Please design the wear bushing that receives a locating pin each time a robot picks up its tool.

It goes into an aluminium plate, in a 30 mm bore that is 25.5 mm deep from the coupling face. A 26 mm hole continues from the bore's floor. The pin is hardened, with a 21.000 mm land that reaches 5 mm past the face when closed; beyond that it tapers to a 14 mm tip. Play on the land must be 0.012 mm once everything is fitted. Nothing may stand above the coupling face, nor touch the pin's shoulder, which lies level with it.

The pin pushes sideways with 12 kN, close to the mouth, and enters 600,000 times. The bushing must not work loose between 5 and 45 °C. It sees dust, oil mist and some water. One per changer makes 300 a year.

A hardened pin would soon wear an aluminium hole, so the bushing is O1 tool steel, turned, hardened, ground outside, blackened and then ground inside.

It holds by a press fit: 30.04 mm outside in the 30 mm bore. Warmed by 25 K from 20 to 45 °C, aluminium outgrows steel by about 30 × 0.000012 × 25 = 0.009 mm, so most of the 0.04 mm grip remains. A 1.5 mm taper at the lower end starts it straight.

At 25 mm long it rests on the bore's floor and ends 0.5 mm under the coupling face, clear of the pin's shoulder. The length also spreads a load that acts near the mouth.

The bore is 21.012 mm as fitted. Pressing closes it by about 0.3 of the grip, 0.3 × 0.04 = 0.012 mm, which is as much as the play, so it is ground to 21.024 mm beforehand. A 1 mm chamfer leads the pin in and leaves 3.5 mm of its land bearing: 12,000 / (21 × 3.5) = 163 MPa, low for hardened steel.

CAD program (build123d, mm):

```python
"""Pin bushing, with its bore as fitted. Z = 0 is its upper end, 0.5 mm under the coupling face, and Z points out of that face."""

from build123d import *

LEAD_IN = 0.5
PRESS_LEAD = 1.5  # length of the taper that starts a press fit
PIN_D = 21
BUSHING_D, BUSHING_L, BUSHING_MOUTH = 30, 25, 1
BUSHING_PLAY, BUSHING_GRIP = 0.012, 0.04


def section(points):
    """Half of a round piece, as (radius, z) corners."""
    with BuildSketch(Plane.XZ) as half:
        with BuildLine():
            Polyline(*points, close=True)
        make_face()
    return half.sketch


bore, out = (PIN_D + BUSHING_PLAY) / 2, (BUSHING_D + BUSHING_GRIP) / 2
with BuildPart() as bushing:
    revolve(section([(bore + BUSHING_MOUTH, 0), (bore, -BUSHING_MOUTH), (bore, -BUSHING_L), (out - LEAD_IN, -BUSHING_L), (out, PRESS_LEAD - BUSHING_L), (out, 0)]), Axis.Z)

result = bushing.part
```
